In a through-rod air cylinder, this half of the rod carries the load and the piston. Positions are from its outer tip.

- Load end: M10 x 1.25, 22 mm long, with a place for a spanner behind it.
- The rod slides at up to 800 mm/s in a 12 mm bronze bush and a lip seal. Drawn in, the seal begins 32 mm from the tip.
- At 181.5 mm it meets the piston stack: 27.5 mm long, with 8.5 mm holes. The stack must be centred and clamped.
- Behind the stack the other half of the rod closes the joint; it is tapped M8 x 1.25, 16 mm deep, and tightened to 6 N m.
- Loads: 691 N thrust, 2.6 kN pull when the stop strikes, up to 3.5 kN push in a hard landing, and 3 kg on the tip, 146 mm from the middle of the bush.
- Carton dust on the rod; 10,000 a year.

The seal and dust call for a hard, smooth surface, so the rod is C45, turned, ground to 11.93 mm and hard-chromed to 12 f8. The 3 kg load bends it with 4.3 N m, which is 26 MPa.

Two flats, 10 mm across, sit on an 11.2 mm neck behind the M10 thread. The neck and its cone end at 31 mm, just short of the seal when drawn in, and the cone leads the seal onto the rod at assembly.

At 181.5 mm the rod steps down to an 8.47 mm shank that centres the stack. The shank is 27 mm long, 0.5 mm shorter than the stack, so the other rod clamps the stack and not the shank's end. The M8 stud adds 14 mm. At 6 N m it pulls 3,750 N, more than the 2.6 kN blow, and its 6.2 mm relief carries 124 MPa.

CAD program (build123d, mm):

```python
"""Front rod."""

import math
from build123d import *

STROKE = 100
RUN_OUT = 10
OVER_CAPS = 94 + STROKE
EDGE = 0.5
SEAT_BREAK = 0.2  # on edges that border a clamped face
ROD_THREAD = 10
STUD_THREAD = 8
CAP_L = 26
SPIGOT_L = 8
BARREL_L = OVER_CAPS - 2 * CAP_L
SEAM = BARREL_L / 2
OVERTRAVEL = 0.5  # left between the piston's front buffer and the cap when the stop strikes
BUFFER_L = 3
PISTON_L = BARREL_L - 2 * SPIGOT_L - 2 * BUFFER_L - STROKE - OVERTRAVEL
PISTON_HOLE = 8.5
CUSHION_FLOOR = 4
ROD_D = 12
ROD_GROUND = ROD_D - 0.07
ROD_END_L, ROD_PROUD = 22, 26  # ISO 15552 A and WH
ROD_RELIEF_D, RELIEF_L = 8.2, 2.5  # thread run-out
ROD_CHAMFER = 1
NECK_D, NECK_L = 11.2, 8
FLATS, FLATS_L, FLATS_R = 10, 6, 2.4
SHANK_D = PISTON_HOLE - 0.03
STUD_L, STUD_RELIEF_D = 14, 6.2
STACK_L = PISTON_L + 2 * CUSHION_FLOOR
SHANK_L = STACK_L - EDGE
TIP_X = -OVER_CAPS / 2 - ROD_PROUD - ROD_END_L - RUN_OUT
PISTON_X = SEAM - SPIGOT_L - BUFFER_L - PISTON_L - RUN_OUT
SHOULDER_Z = PISTON_X - CUSHION_FLOOR - TIP_X
FRONT_ROD_L = SHOULDER_Z + SHANK_L + STUD_L
CENTRE_D = 2


def tan(degrees):
    return math.tan(math.radians(degrees))


def section(points, plane=Plane.XY):
    """Half section through (diameter, z) points, to be revolved about the plane's normal."""
    with BuildSketch(Plane(plane.origin, x_dir=plane.x_dir, z_dir=-plane.y_dir)) as half:
        with BuildLine():
            Polyline([(d / 2, z) for d, z in points], close=True)
        make_face()
    return half.sketch


def threaded_end(d, relief_d, length):
    """A rod's threaded end from its tip to its shoulder, as (diameter, distance from the tip)."""
    run = (d - relief_d) / 2
    return [(d - 2 * ROD_CHAMFER, 0), (d, ROD_CHAMFER), (d, length - RELIEF_L), (relief_d, length - RELIEF_L + run), (relief_d, length)]


def neck(at):
    """The eased part of a rod that carries the spanner flats; its cone leads the seal onto the rod."""
    return [(NECK_D - 2 * EDGE, at), (NECK_D, at + EDGE), (NECK_D, at + NECK_L), (ROD_GROUND, at + NECK_L + ROD_CHAMFER)]


def centre_hole(at):
    return [(CENTRE_D, at), (0, at - CENTRE_D / 2 / tan(30))]


def flats(shoulder, way):
    """What the two spanner flats take off a rod, from a shoulder on along way; they run out in the cutter's radius."""
    with BuildSketch(Plane.XZ) as cut:
        with Locations((0, shoulder + way * FLATS_L / 2)), GridLocations(FLATS + ROD_D, 0, 2, 1):
            RectangleRounded(ROD_D, FLATS_L + 2 * FLATS_R, FLATS_R)
    return cut.sketch


stud = [(d, FRONT_ROD_L - z) for d, z in threaded_end(STUD_THREAD, STUD_RELIEF_D, STUD_L)]
shank_end = SHOULDER_Z + SHANK_L
with BuildPart() as rod:
    revolve(section([
        (0, 0), *threaded_end(ROD_THREAD, ROD_RELIEF_D, ROD_END_L), *neck(ROD_END_L), (ROD_GROUND, SHOULDER_Z - SEAT_BREAK),
        (ROD_GROUND - 2 * SEAT_BREAK, SHOULDER_Z), (SHANK_D, SHOULDER_Z), (SHANK_D, shank_end - ROD_CHAMFER), (STUD_THREAD, shank_end),
        *stud[::-1], *centre_hole(FRONT_ROD_L)]), Axis.Z)
    extrude(flats(ROD_END_L, 1), amount=ROD_D / 2, both=True, mode=Mode.SUBTRACT)

result = rod.part
```
